- This part holds one end of an idler pulley's fixed axle in its block.
- Datum: the shoulder in the block's bore; heights run outward from it.
- The bore is 73 mm above the shoulder and 62 mm below. Four M3 threads stand in the shoulder on a 67 mm circle, at 25° and every 90° from the beam's direction.
- The axle's end is 12.03 mm across, behind a 16 mm collar that stops at height 0. The axle must neither turn nor slide.
- The belt loads this end with about 390 N sideways. The axle's other end is supported elsewhere.
- A screw shank 5 mm thick crosses the bore from height 8.5 up, 23 mm above the axis.
- Needed: 600 a year, for dry indoor use.

A flat disc does this. It pilots at 72.96 mm in the 73 mm bore, rests on the shoulder and takes the axle in its middle.

Its thickness decides how well the axle is held, so I use nearly all the room: 8 mm, 0.5 mm short of the crossing screw. The bore is 12 mm, so the 12.03 mm axle goes in with 0.03 mm of interference. After the chamfers about 7 mm grips, and 390 / (12 x 7) = 4.6 MPa is light for 6061-T6. The chamfer on the inner side leads the axle in until its collar seats.

Rim, shoulder and bore are turned in one chucking, which puts the axle on the block's centre. The four 3.4 mm holes are drilled in a jig. At 25° their screw heads pass above and below the long screw instead of meeting it.

CAD program (CadQuery, mm):

```python
"""Axle carrier."""

import math
import cadquery as cq

LEAD_IN = 0.5  # chamfer of bores, spigots and shaft ends
FIT = 0.04  # play of a spigot, taken off its diameter
CLEAR = {3: 3.4, 4: 4.5, 5: 5.5, 6: 6.6}
PILOT_D = 73
CARRIER_T = 8
CARRIER_CIRCLE = 67
CARRIER_TURN = 25
IDLER_BEARING = (12, 28, 8)


def polar(r, angle):
    return r * math.cos(math.radians(angle)), r * math.sin(math.radians(angle))


CARRIER_HOLES = [polar(CARRIER_CIRCLE / 2, CARRIER_TURN + 90 * k) for k in range(4)]


def turned(profile):
    """A round body about z, from the corners (diameter, z) of its half section."""
    return (
        cq.Workplane("XZ")
        .polyline([(d / 2, z) for d, z in profile])
        .close()
        .revolve(360, (0, 0, 0), (0, 1, 0))
    )


def carrier(middle):
    """A disc that pilots in the block's 73 mm bore, z = 0 on its shoulder; middle runs from its outer face round to its inner one."""
    rim = PILOT_D - FIT
    return (
        turned([(rim - 2 * LEAD_IN, 0), (rim, LEAD_IN), (rim, CARRIER_T), *middle])
        .copyWorkplane(cq.Workplane("XY", origin=(0, 0, CARRIER_T)))
        .pushPoints(CARRIER_HOLES)
        .hole(CLEAR[3])
    )


bore = IDLER_BEARING[0]

result = carrier([(bore, CARRIER_T), (bore, LEAD_IN), (bore + 2 * LEAD_IN, 0)])
```
